- Needed: 500,000 a year, one for each disposable cell counting slide.
- The slide is lit from above and photographed from below. This part stops light that passes beside the six samples, and keeps the clear areas under them from rubbing on bench and guides.
- It goes on the flat underside of a clear acrylic plate, 94.46 × 24.96 mm there, with corners of about 1 mm.
- Datum: the plate's centreline is y = 0, and x runs from the slide's leading end, 0.02 mm outside the underside's edge.
- Sample openings to keep clear: 5.4 mm wide, from y = −5.45 to y = 5.3, centred at x = 9.4, 20.3, 31.2, 42.1, 53 and 63.9.
- Height left under the plate: 0.4 mm.
- It slides in and out of a counter by hand, with light rubbing. It doesn't touch the samples.
- The shop has no printing line. Its cutting dies need holes and webs of 3 mm or more.

With no printing line, the black layer has to be a piece of its own. Self-adhesive polyester film does both jobs: it is opaque, and its 0.1 mm thickness lifts the clear areas off whatever the slide lies on. It uses a quarter of the height available.

A steel-rule die cuts outline and windows in one stroke, with the film on its liner. The six windows are plain rectangles, 6.4 × 11.9 mm, and the webs between them are 4.5 mm, well above the die's 3 mm.

Each window clears its opening by 0.5 mm at the sides and at one end, and by 0.65 mm at the other. A film stuck on further out than that shows as a black edge in the opening, but the margin is enough to prevent it: a steel-rule die cuts to about ±0.25 mm and a jig places the film to about ±0.2 mm, so an edge can stray by 0.45 mm. Windows of 6 × 11.2 mm would clear one end by only 0.15 mm, and the film could cover up to 0.3 mm of the opening. Windows larger than 6.4 × 11.9 mm would only let more light past the samples.

The outline is 93.5 × 24 mm, at least 0.48 mm inside the plate's lower edge all round. That is just enough for the same 0.45 mm. At 94.3 × 24.8 mm, only 0.08 mm inside the edge, film and adhesive could hang out by almost 0.4 mm and catch in the guides.

The part in OpenSCAD (millimetres):

```openscad
// Mask. Black film that stops stray light and holds the base's windows clear of bench and holder.

$fn = 96;

LENGTH = 94.5;
WIDTH = 25;
CORNER_R = 1;
CHAMBERS = 6;
PITCH = 10.9;
FIRST_X = 9.4;
WINDOW_W = 6.4;  // clears the sample opening by 0.5 or more all round, for cutting and placing
WINDOW_L = 11.9;
CHAMBER_XS = [for (i = [0 : CHAMBERS - 1]) FIRST_X + i * PITCH];
MASK_T = 0.1;  // film with its adhesive
MASK_INSET = 0.5;  // keeps the adhesive inside the edge, however cutting and placing stray

module outline(inset = 0) {
    translate([LENGTH / 2, 0])
        offset(r = CORNER_R)
            square([LENGTH - 2 * (inset + CORNER_R), WIDTH - 2 * (inset + CORNER_R)], center = true);
}

linear_extrude(height = MASK_T)
    difference() {
        outline(MASK_INSET);
        for (x = CHAMBER_XS)
            translate([x, 0])
                square([WINDOW_W, WINDOW_L], center = true);
    }
```
